To bridge the distance between a robot vacuum's reduction gear and its roller, a single gear turns at about 1,330 rpm on a 2 mm steel pin, held between a plate at z = 1.8 mm and a cover at z = 10.0 mm. Both mates are acetal with unshifted teeth of module 0.7: 14 teeth at z = 5.2 to 9.6, 13.3 mm away, and 26 teeth at z = 5.8 to 9.4, 17.5 mm away on the opposite side. Below the 14 teeth, at z = 2.4 to 5.2, the same part has a ring of 10.85 mm radius that must not be touched. A jam puts 22 N on each mesh, so 44 N on the pin; the box is greased and closed, and 30,000 a year are built.

The two distances leave one choice: 24 teeth of module 0.7. With acetal on both sides, the gear is moulded in PA6.

Its teeth are 3.6 mm wide and lie at z = 5.8 to 9.4, level with the roller's gear. They are bent both ways in each turn. In a jam that is 22 / (3.6 × 0.7 × 0.34) = 26 MPa.

Teeth alone would give a short bearing that can tilt on its pin. The hub therefore runs down past the neighbour's large ring almost to the plate, 7.65 mm in all. The pin's 44 N then press with 44 / (2 × 7.65) = 2.9 MPa on average. Down there the hub may only be 4.4 mm thick: the ring comes within 2.45 mm of the pin's axis, which leaves 0.25 mm.

A recess 1.6 mm deep leaves a 2 mm web under a 1.5 mm rim, for even shrinkage. End play is 0.15 mm at the plate and 0.4 mm at the cover, which faces the gate's scar.

CAD program (FreeCAD, mm):

```python
"""Idler gear. Its hub runs from the case to the cover, past the middle gear's wheel."""

from math import acos, cos, degrees, pi, radians, sin, tan

import FreeCAD as App
import Part
from FreeCAD import Vector

DRAFT = 0.6  # degrees, on all hidden walls, ribs and bosses
GATE_ROOM = 0.4  # end play at that end of a gear's hub which bears the gate's scar
PIN_D = 2
GEARBOX_DEPTH = 10
GEARBOX_PLATE = 1.8
ROLLER_TRAIN = (0.7, 14, 24, 26)


def polar(r, angle, z=0):
    return Vector(r * cos(radians(angle)), r * sin(radians(angle)), z)


def teeth(module, count, z, shift=0, gap_first=False):
    """Involute teeth of 20 degrees with backlash for mouldings; a tooth, or a gap, points along +x."""
    pitch_r, pressure = module * count / 2, radians(20)
    base_r, tip_r, root_r = pitch_r * cos(pressure), pitch_r + module * (1 + shift), pitch_r - module * (1.25 - shift)
    start_r = max(base_r, root_r)

    def half(r):
        roll = acos(min(1, base_r / r))
        return degrees((pi / 2 + 2 * shift * tan(pressure) - 0.1) / count + tan(pressure) - pressure - tan(roll) + roll)

    flank = (start_r, (start_r + tip_r) / 2, tip_r)
    edges = []
    for k in range(count):
        a = (k + 0.5 * gap_first) * 360 / count
        rise, fall = ([polar(r, a + s * half(r), z) for r in flank] for s in (-1, 1))
        edges += [Part.Arc(*rise).toShape(), Part.LineSegment(rise[2], fall[2]).toShape(), Part.Arc(*fall[::-1]).toShape()]
        b = a + 360 / count - half(start_r)
        floor = [fall[0], *([polar(root_r, a + half(start_r), z), polar(root_r, b, z)] if root_r < start_r else []), polar(start_r, b, z)]
        edges += [Part.LineSegment(p, q).toShape() for p, q in zip(floor, floor[1:])]
    return Part.Face(Part.Wire(edges))


low, high = GEARBOX_PLATE + 0.15, GEARBOX_DEPTH - GATE_ROOM
gear = teeth(ROLLER_TRAIN[0], ROLLER_TRAIN[2], 5.8, 0, True).extrude(Vector(0, 0, 3.6))
gear = gear.cut(Part.makeCylinder(12 / 2, 1.6, Vector(0, 0, 9.4 - 1.6)))

low_r = 4.4 / 2 - (5.8 - low) * tan(radians(DRAFT))
gear = gear.fuse([
    Part.makeCone(low_r, 4.4 / 2, 5.8 - low, Vector(0, 0, low)),
    Part.makeCylinder(5 / 2, high - 5.8, Vector(0, 0, 5.8)),
])
gear = gear.cut(Part.makeCylinder((PIN_D + 0.1) / 2, GEARBOX_DEPTH))

result = gear.removeSplitter()
Part.show(result)
```
